- Forms the top edge of a small hydraulic oil tank and carries its removable lid. 20 a year.
- Datum: the tank's middle. The tank is a box of 3 mm steel sheet, 236 x 370 mm outside; its two end walls are 246 mm wide.
- An 8 mm flat lid seals on it with a 2 mm rubber gasket, pressed to 1.6 mm. The pump and valves stand on the lid.
- A strainer 56 mm in diameter hangs from the lid at (34, -70) mm, and a 16 mm pipe at (-72, -130). Both must come out with it.
- The full tank, about 15 kg, may hang from the lid when the unit is lifted out.
- It passes through a deck opening of 300 x 500 mm.
- The oil is at air pressure, and must not seep out past the lid.

Thin sheet cannot hold threads or press a gasket evenly, so the tank gets a flat 8 mm frame of S235, cut by laser and welded on top. It is thick enough for ten M6 threads and stays flat between them.

The outside is 276 x 410 mm, which leaves 12 mm a side in the narrow direction of the deck opening. The window is 220 x 354 mm. It laps the tank's walls by 8 mm for the weld, and strainer and pipe pass through it with room to spare.

Eight threads stand at ±128 mm across, and ±65 and ±195 along. Two more stand in the middle of the short ends, at (0, ±195) mm. All of them lie outside the tank's walls, so a screw that goes right through the rim opens no way for the oil. Hanging 15 kg from ten M6 screws is a trivial load; they are there for the gasket.

For the gasket, the eight along the sides alone are too few. The short ends would have no screw between the corners, which are 256 mm apart. Pressing the rubber to 1.6 mm takes about 1 MPa, or 28 N on each mm of a gasket 28 mm wide. A strip of the lid of that width, held at the two screws, would bow by 28 x 256^4 / (384 x 210 000 x 1195) = 1.2 mm, three times the gasket's 0.4 mm of squeeze. The rest of the lid stiffens it, but not enough to rely on, and oil could seep out there. The two middle screws leave 128 mm between screws, and a bow under 0.1 mm. The designer of gasket and lid is asked for 6.6 mm clearance holes at the same two places, and for M6 x 20 screws with hexagon heads there, since the pump's motor reaches over one of them.

CAD program (CadQuery, mm):

```python
"""Tank rim."""

import cadquery as cq

SIDES = (-1, 1)
TANK_L = 370
TANK_W = 236
LID = (TANK_W + 40, TANK_L + 40)
LID_T = 8
LID_SCREWS = [(i * 128, j * 65) for i in SIDES for j in (-3, -1, 1, 3)]
LID_SCREWS += [(0, j * 195) for j in SIDES]  # these keep the lid from bowing at the short ends

hole = 6
thickness = LID_T

opening = (
    cq.Workplane("XY")
    .rect(TANK_W - 16, TANK_L - 16)
    .extrude(thickness)
    .edges("|Z")
    .fillet(10)
)

result = (
    cq.Workplane("XY")
    .rect(*LID)
    .extrude(thickness)
    .edges("|Z")
    .fillet(10)
    .cut(opening)
    .faces(">Z")
    .workplane(origin=(0, 0, 0))
    .pushPoints(LID_SCREWS)
    .hole(hole)
)
```
